A changeover switch of about 15 kg hangs on a vertical mounting plate; its left end has its own base, and this part ties down the right end. The datum is where the switch's end face meets the plate: two M5 tie rods come out of that face 23 in front of the plate and 50 above and below the middle, and the plate has M6 threads 18 to the right, 30 above and below. A wiring duct begins 46 to the right, and the end face is 120 high. Besides half the weight, it must take a sideways push of 150 N from someone working the handle, in a dry cabinet, 500 times a year in production.

Two pairs of fixings at right angles ask for a plain angle. It is lasered from 3 mm S235, folded once with an inside radius of 3, and zinc plated.

The upright leg lies against the switch and goes under the nuts of the two tie rods, so the joint needs no extra screws there. At 118 mm wide it takes in both rods and stays within the end face. The sideways push bends this leg: 150 × 20 / (118 × 3² / 6) = 17 MPa, which is little for S235. The weight acts along the leg's width, where it is far stiffer.

The other leg is 30 long and stops 16 short of the duct. Its holes, 18 out, leave the screw heads clear of the bend. Holes of 5.5 and 6.6 let the foot settle on both faces before it is tightened.

The part in build123d (millimetres):

```python
"""Switch foot. Under the nuts of the two rearmost tie rods"""

from build123d import *

POLE_W = 44
POLE_H = 120
MECHANISM_W = 48
END_W = 10
REAR_DECK = 52
POLE_X = [MECHANISM_W / 2 + POLE_W * (k + 0.5) for k in range(4)]  # N, L1, L2, L3
TIE_RODS = [(x, y) for x in (-29, 29) for y in (-50, 50)]
FRAME_T = 3
CUT = Mode.SUBTRACT


def boss(d, z0, z1, places=((0, 0),), mode=Mode.ADD):
    with Locations([(x, y, (z0 + z1) / 2) for x, y in places]):
        Cylinder(d / 2, abs(z1 - z0), mode=mode)


def drill(d, z0, z1, places=((0, 0),)):
    boss(d, z0, z1, places, CUT)


def cross_drill(d, length, places, axis="x"):
    with Locations(places):
        Cylinder(d / 2, length, rotation=(0, 90, 0) if axis == "x" else (90, 0, 0), mode=CUT)


def outline(points):
    """A face through corners (x, y) or (x, y, radius)."""
    with BuildSketch(mode=Mode.PRIVATE) as face:
        corners = [p[:2] for p in points]
        clockwise = sum(a[0] * b[1] - a[1] * b[0] for a, b in zip(corners, corners[1:] + corners[:1])) < 0
        Polygon(corners[::-1] if clockwise else corners, align=None)
        for x, y, r in (p for p in points if len(p) > 2):
            fillet(face.vertices().sort_by_distance((x, y, 0))[0], r)
    return face.sketch


def folded(path, t, r):
    """The section of a sheet t thick along a middle line, bent to the inside radius r."""
    points = [Vector(p) for p in path]
    ways = [(b - a).normalized() for a, b in zip(points, points[1:])]
    left, right = [], []
    for p, a, b in zip(points, ways[:1] + ways, ways + ways[-1:]):
        out = Vector(-(a + b).Y, (a + b).X) * (t / 2 / (1 + a.dot(b)))
        turn = a.cross(b).Z
        radii = ((), ()) if abs(turn) < 1e-9 else ((r,), (r + t,)) if turn > 0 else ((r + t,), (r,))
        left.append(((p + out).X, (p + out).Y, *radii[0]))
        right.append(((p - out).X, (p - out).Y, *radii[1]))
    return outline(right + left[::-1])


END_X = POLE_X[-1] + POLE_W / 2 + END_W
FOOT_BOLTS = [(END_X + 18, y) for y in (-30, 30)]

h, level = FRAME_T / 2, REAR_DECK - TIE_RODS[-1][0]
with BuildPart() as foot:
    extrude(Plane.XZ * folded([(h, level + 10), (h, h), (30, h)], FRAME_T, FRAME_T), POLE_H / 2 - 1, both=True)
    cross_drill(5.5, 2 * FRAME_T, [(h, y, level) for _, y in TIE_RODS[-2:]])
    drill(6.6, 0, FRAME_T, [(x - END_X, y) for x, y in FOOT_BOLTS])

result = foot.part
```
